- Front and sides of a 1,925 mm mast on a wrapping robot; a chain inside lifts the film carriage.
- Datum: bottom end, front face, centreline.
- Two steel rails, 32 × 6 mm, close the back to a 36 mm slot. Their rear faces lie 100 mm behind the front face and their outer edges 100 mm apart.
- Chain loop: 73 mm wide, 35 mm behind the front face. Its ends are joined at 186–199 mm up, with everything in place.
- Gearmotor: axis 135 mm up, fitted from the front with its sprocket on, 68 mm across.
- Limit switches: M6 screws at 64 and 1,698 mm up, on the centreline; they must not turn.
- Top cap: M6 screws through both sides, 1,909 mm up, 20 and 83 mm back.
- Film pull: 170 N rearward at 1,915 mm, 245 mm right of the centreline.
- Quantity: 300 a year. Welded to its foot, then painted.

Most of this part's work is holding things at the right height, so I want the large openings cut in one flat blank. Laser-cut S235 sheet, 4 mm thick, gets two bends into a channel 100 mm wide with 94 mm legs. The rails then bring the depth to 100 mm.

With the rails the section modulus is about 44,000 mm³. The film's 170 N × 1,915 mm = 326 N·m gives 7 MPa, about 12 where the gearmotor's hole cuts the front, and in bending the top moves under 1 mm. Torsion is the weaker side, because the slot leaves the section open. The film pulls 245 mm off the centreline, and its 42 N·m twists the mast by about 2° at the top, which lets the film back some 8 mm. The foot keeps the section from warping, and that puts some 40 MPa into the rails' edges along the slot, still far below the steel's 235.

A 70 mm hole in front passes the sprocket. A 66 × 96 mm window in the left wall, centred 225 mm up, lets a hand reach the chain's ends; two M4 threads hold its cover. Below each switch's screw hole a reamed hole takes a 4 mm dowel, which stops the switch from turning. Further holes pass the leads and hold small fittings.

The part in build123d (millimetres):

```python
"""Mast channel. Its front wall lies on z = 0, its legs rise along z, and its y runs down the mast from the floor, which is 45 mm below the channel's bottom end. The constants' heights count from the floor too, and their depths from 55 mm ahead of the front face."""

import math
from build123d import *

sin = lambda degrees: math.sin(math.radians(degrees))
cos = lambda degrees: math.cos(math.radians(degrees))
BASE = (Align.CENTER, Align.CENTER, Align.MIN)
X, Y, Z = Vector(1, 0, 0), Vector(0, 1, 0), Vector(0, 0, 1)
SIDES = (1, -1)
CLEAR = {3: 3.4, 4: 4.5, 5: 5.5, 6: 6.6, 8: 9, 10: 11, 12: 13.5}  # clearance holes
GROUND = 25
FLOOR_T = 10
FLOOR = GROUND + FLOOR_T
CABLE_HOLE = 9
MAST = 100
MAST_FRONT = 55
MAST_T = 4
MAST_TOP = 1970
RAIL_T = 6
MAST_REAR = MAST_FRONT + MAST
MAST_Z = FLOOR + FLOOR_T
CAP_SCREWS = (75, 138)
CAP_SCREW_Z = 1954
IDLER_LOCK_Z, UPPER_LIMIT_Z, CLIP_Z, LOWER_LIMIT_Z = 1867, 1743, 719, 109
LIMIT_DOWEL = 10
LIMIT_HOLE = (-28, 100)
LIFT_Z = 180
LIFT_PILOT = 72
POST_Y = 100
POST_Z = 1888
LOOM_HOLE = (-28, 345)
LEAD_HOLE = (71, 1150)
CLAMP_Y = 125
CLAMP_SCREW = 14
WINDOW_AT, WINDOW = (105, 270), (66, 96)  # in the mast's left wall, under the hood: the chain is laid and closed through it
COVER_SCREWS = [(90, WINDOW_AT[1] + s * 56) for s in SIDES]
PIN_BORE = 3.98  # for a 4 m6 dowel


def at(x, y, z, way=Z):
    """A place whose z points along way."""
    return Plane((x, y, z), z_dir=way, x_dir=Y if abs(Vector(way).normalized().X) > 0.99 else X - Vector(way).normalized() * Vector(way).normalized().X).location


up = lambda z: Location((0, 0, z))


def rod(d, length, place=Location(), mode=Mode.ADD):
    with Locations(place):
        Cylinder(d / 2, length, align=BASE, mode=mode)


def bore(d, depth, place=Location()):
    """A plain hole that goes in at place, against its z."""
    rod(d, depth, place * up(-depth), Mode.SUBTRACT)


def block(x, y, z, mode=Mode.ADD):
    """A box between the pairs of limits."""
    with Locations((sum(x) / 2, sum(y) / 2, sum(z) / 2)):
        Box(*(abs(b - a) for a, b in (x, y, z)), mode=mode)


def stations(runs):
    """Along a bender's runs (FEED, BEND, TURN) from the origin up z, bending toward x: each run with its start and its axis; then the end."""
    place, turn = Location(), 0
    for kind, amount, *radius in runs:
        if kind == "TURN":
            turn += amount
        elif kind == "FEED":
            yield place, amount, None
            place = place * up(amount)
        else:
            centre, way = Vector(cos(turn), sin(turn)) * radius[0], Vector(-sin(turn), cos(turn))
            yield place, amount, Axis(centre, way).located(place)
            place = place * Location(centre) * Location((0, 0, 0), way, amount) * Location(-centre)
    yield place, 0, None


def bent(section, runs):
    """The section, fed and bent along the runs."""
    with BuildPart() as p:
        for place, amount, axis in stations(runs):
            if axis:
                revolve(section.moved(place), axis, amount)
            elif amount:
                extrude(section.moved(place), amount)
    return p.part


def flange(t, edge, out, width, height, way=1):
    """A flange on a base that lies on z = 0 to t: bent at edge, with inner radius t, up (way 1) or down; height is overall."""
    with BuildSketch() as section:
        Rectangle(t, width)
    start = Plane((*edge, t / 2), z_dir=out, x_dir=Z * way).location
    return bent(section.sketch, [("BEND", 90, 1.5 * t), ("FEED", height - 2 * t)]).moved(start)


RAIL_Y, MAST_L, MAST_INSIDE = MAST_REAR - RAIL_T, MAST_TOP - MAST_Z, MAST / 2 - MAST_T
LIMITS = (UPPER_LIMIT_Z, LOWER_LIMIT_Z)

leg, wall = RAIL_Y - MAST_FRONT, lambda x, z: at(x, -z, MAST_T)
side = lambda s, y, z: at(s * MAST / 2, -z, y - MAST_FRONT, X * s)
with BuildPart() as p:
    block((MAST_T - MAST_INSIDE, MAST_INSIDE - MAST_T), (-MAST_TOP, -MAST_Z), (0, MAST_T))
    for s in SIDES:
        add(flange(MAST_T, (s * (MAST_INSIDE - MAST_T), -(MAST_TOP + MAST_Z) / 2), X * s, MAST_L, leg))
        for y in CAP_SCREWS:
            bore(CLEAR[6], MAST_T, side(s, y, CAP_SCREW_Z))
    for z in (IDLER_LOCK_Z, UPPER_LIMIT_Z, CLIP_Z, LOWER_LIMIT_Z):
        bore(CLEAR[6], MAST_T, wall(0, z))
    for z in LIMITS:
        bore(PIN_BORE, MAST_T, wall(0, z - LIMIT_DOWEL))
    bore(CABLE_HOLE, MAST_T, wall(*LIMIT_HOLE))
    bore(LIFT_PILOT - 2, MAST_T, wall(0, LIFT_Z))  # the gearmotor goes in and out with its sprocket on
    bore(20, MAST_T, wall(*LOOM_HOLE))
    bore(CLEAR[8], MAST_T, side(1, POST_Y, POST_Z))
    bore(CABLE_HOLE, MAST_T, side(-1, *LEAD_HOLE))
    bore(4, MAST_T, side(-1, CLAMP_Y, LEAD_HOLE[1] + CLAMP_SCREW))
    for y, z in COVER_SCREWS:
        bore(4, MAST_T, side(1, y, z))
    with BuildSketch(side(1, *WINDOW_AT)):
        RectangleRounded(*WINDOW[::-1], 3)
    extrude(amount=-MAST_T, mode=Mode.SUBTRACT)

result = p.part
```
